- For fine feed of a drilling quill: one turn moves it 2.8 mm. The user turns it by a separate grip with an 8 mm shank.
- It must pull off by hand, since a spanner has to reach a nut behind it, and it mustn't fall off.
- Datum: the front end of the worm's shaft, 13.95 across.
- 15 behind the datum, a round steel body, 4 across, stands out of the shaft to 12.1 radius. Opposite it is a dimple 2.4 across.
- A hexagon cap lies 22.5 behind the datum.
- A push-pull rod comes out of the shaft's middle. Its knob is 12 across and moves 3 mm each way.
- Torque: 900 N on the quill x 13.5 mm / 30 / 0.44 = 0.9 N m.
- Coolant and oily hands; 300 wanted each year.

At 0.9 N m, a grip at 42 mm radius needs 0.9 / 0.042 = 21 N, which suits a slow, careful feed. That gives a wheel of 98 mm. It is turned from aluminium bar: light to pull off, and it doesn't rust.

The shaft already has a 4 mm body standing out of it, so I use that as the driver. The hub has an open slot, 4 wide, that slides over it. The force there is about 0.9 / 0.0095 = 95 N, which aluminium carries easily. The slot's closed end also sets how far the wheel goes on, and leaves 1.5 mm to the hexagon cap.

Opposite the slot, an M4 hole takes a sprung ball that drops into the shaft's dimple. It holds the wheel on, and a pull frees it.

The rim is 14 wide and 19 deep, with the web set back behind it. This leaves the rod's knob free in the middle and gives the grip's hole 12 mm of depth.

The part in CadQuery (millimetres):

```python
"""Handwheel. The open slot in its hub takes the steel body that stands out of the shaft, and its own sprung ball keeps it on.
The datum, the shaft's front end, lies at z = 8; z points forward, out of the shaft."""

import cadquery as cq

HANDLE_D = 8
WHEEL_DETENT = (0, 7, -7)
SLOT_WIDTH, SLOT_HEIGHT, SLOT_LENGTH, SLOT_SUNK, HUB_D, SLOT_Z = 4, 7, 12, 6, 24, -11
HANDWHEEL_GRIP = (-42, 0, 10)

# (radius, z)
profile = [(7, -13), (12, -13), (12, 0), (34, 3), (49, 3), (49, 22), (35, 22), (33, 10), (13, 8), (7, 8)]
wheel = cq.Workplane("XZ").polyline(profile).close().revolve(360, (0, 0, 0), (0, 1, 0))

# (radius, z, fillet)
for r, z, fillet in [(12, 0, 2), (49, 3, 6), (49, 22, 6), (35, 22, 5), (33, 10, 3)]:
    wheel = (
        wheel.edges("%CIRCLE")
        .filter(lambda e: abs(e.radius() - r) < 0.01 and abs(e.Center().z - z) < 0.01)
        .fillet(fillet)
    )

# open slot on the -y side of the hub
slot = (
    cq.Workplane("XZ", origin=(0, SLOT_SUNK - HUB_D / 2, SLOT_Z))
    .slot2D(SLOT_LENGTH, SLOT_WIDTH, 90)
    .extrude(SLOT_HEIGHT)
)

# detent hole on the +y side of the hub
detent = (
    cq.Workplane("XZ", origin=WHEEL_DETENT)
    .workplane(offset=2)
    .circle(4 / 2)
    .extrude(-8)
)

grip = cq.Workplane("XY", origin=HANDWHEEL_GRIP).circle(HANDLE_D / 2).extrude(15)

result = wheel.cut(slot).cut(detent).cut(grip)
```
